- Closes the left gear train of a toy car and carries the outer end of the wheel's axle.
- Datum: axle line; x outward from the car's middle, positions as (y back, z up).
- Gear case: open face at x = 19.2. It has 1.62 mm holes at (-6.3, -5.1) and (-8.1, 11.8).
- Screws of 1.7 mm at (6.7, 4.6) and (-15.73, 6.91).
- First gear at (-7.51, 3.89): 11.4 across, outer face at x = 20.5, end of its 1 mm pin at 22.
- Second gear at (-1.36, 7.73): outer face at x = 18.7, end of its 1 mm pin at 20.3.
- Motor pinion at (-13.07, -0.77): 4.6 across, to x = 20.7.
- Axle: 3 mm; its 4.6 mm flange ends at x = 17.1.
- Body shell: a 5.3 mm seat from x = 26.25 to 27.35, and a 0.9 mm rib at x = 19.75, on which the lid's lower edge rests.
- Wheel's hub: 4.7 mm across, from x = 27.8 outward.
- Loads: 0.7 N of weight across the bearing at 330 rpm; 35 N outward on the flange when the wheel is pulled off.
- 100,000 a year.

The axle sets the main shape. Its wheel hangs outside, so the bearing goes as far out as the wheel's hub allows: a tube that ends at x = 27.4, 0.4 mm short of it. The last 3 mm is bored to 3.2 mm, and the rest is relieved. The tube's 5.2 mm end sits in the shell's seat, which backs it up.

ABS is enough for 0.7 N at this speed when greased, so there is no separate bush.

When the wheel is pulled, the axle's flange lands on a horseshoe boss inside the lid, after 0.15 mm of play. About 4.5 mm² bears, so 35 N makes 8 MPa. The horseshoe is open on one side to clear the second gear.

The plate is 1.1 mm thick. The first gear and motor pinion stand out past the case, so a raised blister covers them. Bosses keep each gear from drifting and cap its pin.

Two 1.5 mm pegs, 3 mm long, locate the lid before the pins meet it. A plain two-plate mould makes all this. Beside the first gear, a full corner on the horseshoe would overhang the blister's hollow by 0.12 mm, which is an undercut, so that corner is trimmed to stay 6.1 mm from the first gear's axis. The axle's flange doesn't reach it, so the bearing area stays the same.

The part in CadQuery (millimetres):

```python
"""Left gear lid."""

import math
import cadquery as cq


def tan(degrees):
    return math.tan(math.radians(degrees))


def polar(radius, angle, about=(0, 0)):
    return about[0] + radius * math.cos(math.radians(angle)), about[1] + radius * math.sin(math.radians(angle))


DRAFT = 0.6  # ribs, bosses and bores
PLAY = 0.1
SEAT_WALL_X = 26.8
SEAT_WALL_T = 1.1
MODULE = 0.4
SHIFT = 0.3
CENTRE_PLAY = 0.05
PINION_TOOTH, WHEEL_TOOTH = (0.95, 1.4), (1.1, 1.2)  # tip and root, in modules: they stay in mesh with all play taken up
STAGES = ((9, 27), (9, 27), (11, 28))  # pinion and wheel, from the motor on
CENTRES = [MODULE * (a + b) / 2 + CENTRE_PLAY for a, b in STAGES]
STAGE_ANGLES = (220, 212, 100)  # from each wheel toward its pinion
AXLE_AT = (0, 0)
SECOND_AT = polar(CENTRES[2], STAGE_ANGLES[2])
FIRST_AT = polar(CENTRES[1], STAGE_ANGLES[1], SECOND_AT)
MOTOR_AT = polar(CENTRES[0], STAGE_ANGLES[0], FIRST_AT)
FIRST_X, FIRST_PINION_W, FIRST_WHEEL_W = 17.5, 1.8, 1.2
SECOND_X, SECOND_PINION_W, SECOND_WHEEL_W = 13.5, 4, 1.2
OUTPUT_X = 10
OUTPUT_HUB_L = 3.8
OUTPUT_W = 2.5
THRUST_D, LID_BOSS_D, END_PLAY = 2.8, 2.4, 0.15  # a compound gear's hub bears on a boss of the lid
PIN_LID_D = 1.08
PIN_LEAD = 0.3
PIN_END, PIN_CAP = {FIRST_AT: 22, SECOND_AT: 20.3}, 0.6  # the lid closes over their ends
FLANGE_T = 0.8
JOURNAL_D = 3
JOURNAL_BORE = JOURNAL_D + 0.2
FLANGE_X = OUTPUT_X + OUTPUT_HUB_L + OUTPUT_W
MOTOR_D = 12
MOTOR_FLATS = 10
MOTOR_TURN = STAGE_ANGLES[0] - 180  # a flat faces the first gear, and the motor drops in square to their line of centres
CASE_X = 19.2
CASE_WALL = 0.9
CASE_FRONT_Y = -19.1
GEAR_ROOM = 0.3
POCKET_WALL = 1
CLAMP_AT = (2.9, 7.6)
CASE_SCREWS = ((6.7, 4.6), polar(CLAMP_AT[1], MOTOR_TURN + 90, polar(CLAMP_AT[0], MOTOR_TURN, MOTOR_AT)))  # into the case, and into the bar that holds the motors down
CASE_PEGS = ((-6.3, -5.1), (-8.1, 11.8))
SCREW_LUG_D = 3.9
PEG_LUG_D = 3.4
PEG_D = 1.5
PEG_L = 3
LID_T, BLISTER_X, BLISTER_WALL = 1.1, 21, 1.1
BEARING_D, BEARING_SEAT_D, BEARING_L, BEARING_X = 5.8, 5.2, 3, 27.4
SMALL_CLEAR = 1.9


def along_x(at, d, start, end, draft=0.0):
    """A round pin along x through (y, z): d across at its start, it narrows by the draft toward its end."""
    way = 1 if end > start else -1
    plane = cq.Plane(origin=(start, *at), xDir=(0, 1, 0), normal=(way, 0, 0))
    length = abs(end - start)
    if draft:
        pin = cq.Solid.makeCone(d / 2, d / 2 - length * tan(draft), length)
    else:
        pin = cq.Solid.makeCylinder(d / 2, length)
    return cq.Workplane(obj=pin.moved(plane.location))


def tip_radius(teeth):
    return MODULE * (teeth / 2 + (PINION_TOOTH[0] + SHIFT if teeth < 17 else WHEEL_TOOTH[0] - SHIFT))


GEAR_WELLS = [(at, 2 * (tip_radius(wheel) + GEAR_ROOM)) for at, (_, wheel) in zip((FIRST_AT, SECOND_AT, AXLE_AT), STAGES)]  # at the mouth
PINION_ROOM = 2 * (tip_radius(STAGES[0][0]) + GEAR_ROOM)
BLISTERS = (GEAR_WELLS[0], (MOTOR_AT, PINION_ROOM + 2 * GEAR_ROOM))


def can_along_x(grow, start, end):
    """The can's section, grown, where the motor lies; it narrows by the draft from start to end."""
    across = cq.Plane(origin=(start, *MOTOR_AT), xDir=(0, *polar(1, MOTOR_TURN)), normal=(1, 0, 0))
    flats = cq.Workplane(across).rect(MOTOR_FLATS + 2 * grow, 2 * MOTOR_D).extrude(end - start, taper=DRAFT)
    return along_x(MOTOR_AT, MOTOR_D + 2 * grow, start, end, DRAFT).intersect(flats)


def case_outside(start, end):
    """The case's outline from start to end: a lobe round each wheel and the motor, and a lug in each corner between them."""
    rounds = [(at, d + 2 * CASE_WALL) for at, d in GEAR_WELLS] + [(at, SCREW_LUG_D) for at in CASE_SCREWS] + [(at, PEG_LUG_D) for at in CASE_PEGS]
    rounds.append((polar(PEG_LUG_D / 2, 90, CASE_PEGS[0]), PEG_LUG_D))  # fills the corner over the lower lug
    front = cq.Workplane("XY").box(100, 5, 20).translate((0, CASE_FRONT_Y - 2.5, 0))
    lobes = can_along_x(PLAY + POCKET_WALL, start, end).cut(front)
    for at, d in rounds:
        lobes = lobes.union(along_x(at, d, start, end, DRAFT))
    return lobes


outer, shoulder, thrust = CASE_X + LID_T, SEAT_WALL_X - SEAT_WALL_T / 2 - 2 * PLAY, FLANGE_X + FLANGE_T + END_PLAY
faces = FIRST_X + FIRST_PINION_W + FIRST_WHEEL_W + END_PLAY, SECOND_X + SECOND_PINION_W + SECOND_WHEEL_W + END_PLAY

lid = case_outside(CASE_X, outer)
top = SECOND_AT[1] + GEAR_WELLS[1][1] / 2 + CASE_WALL
bevel = cq.Workplane("XY").box(0.8, 8, 0.8).rotate((0, 0, 0), (0, 1, 0), 45)
lid = lid.cut(bevel.translate((outer, SECOND_AT[0], top)))  # a bevel clears the shell's shoulder
for at, d in BLISTERS:
    cap = along_x(at, d + 2 * BLISTER_WALL + PLAY, CASE_X, BLISTER_X + BLISTER_WALL, 1)
    lid = lid.union(cap.faces(">X").edges().fillet(BLISTER_WALL - PLAY))
lid = lid.union(along_x(AXLE_AT, BEARING_D, shoulder, outer, -DRAFT))
lid = lid.union(along_x(AXLE_AT, BEARING_SEAT_D, shoulder, BEARING_X))
for at in CASE_PEGS:
    lid = lid.union(along_x(at, PEG_D, CASE_X, CASE_X - PEG_L + 0.5, DRAFT))
    lid = lid.union(along_x(at, PEG_D - 0.06, CASE_X - PEG_L + 0.5, CASE_X - PEG_L, 30))

# the axle's flange bears on it; it is open toward the second gear
depth = CASE_X - (thrust - 1)
grow = 2 * depth * tan(1)
opening = (
    cq.Workplane(cq.Plane(origin=(thrust - 1, *polar((0.8 + 4) / 2, STAGE_ANGLES[2])), xDir=(0, *polar(1, STAGE_ANGLES[2])), normal=(1, 0, 0)))
    .rect(4 - 0.8 + grow, 8 + grow)
    .extrude(depth, taper=1)
)
horseshoe = (
    along_x(AXLE_AT, BEARING_D - 0.2, thrust, CASE_X, -1)
    .cut(opening)
    .cut(along_x(FIRST_AT, BLISTERS[0][1] + 2 * PLAY, CASE_X, thrust - 1, -1))  # trims the corner that would overhang the blister's hollow
)
lid = lid.union(horseshoe)

for at, d in BLISTERS:
    lid = lid.cut(along_x(at, d, CASE_X, BLISTER_X))
for (at, end), face, floor in zip(PIN_END.items(), faces, (BLISTER_X, CASE_X)):
    lid = lid.union(along_x(at, LID_BOSS_D, face, floor))
    lid = lid.union(along_x(at, THRUST_D, end, end + PIN_CAP, 20))
    lid = lid.cut(along_x(at, PIN_LID_D, face, end + PLAY))
    lid = lid.cut(along_x(at, PIN_LID_D + 2 * PIN_LEAD, face, face + 1.5 * PIN_LEAD, 40))
relief = JOURNAL_BORE + 0.25
lid = lid.cut(along_x(AXLE_AT, JOURNAL_BORE, CASE_X, BEARING_X))
lid = lid.cut(along_x(AXLE_AT, relief, thrust, BEARING_X - BEARING_L, DRAFT))
for at in CASE_SCREWS:
    lid = lid.cut(along_x(at, SMALL_CLEAR, CASE_X, outer))

result = lid
```
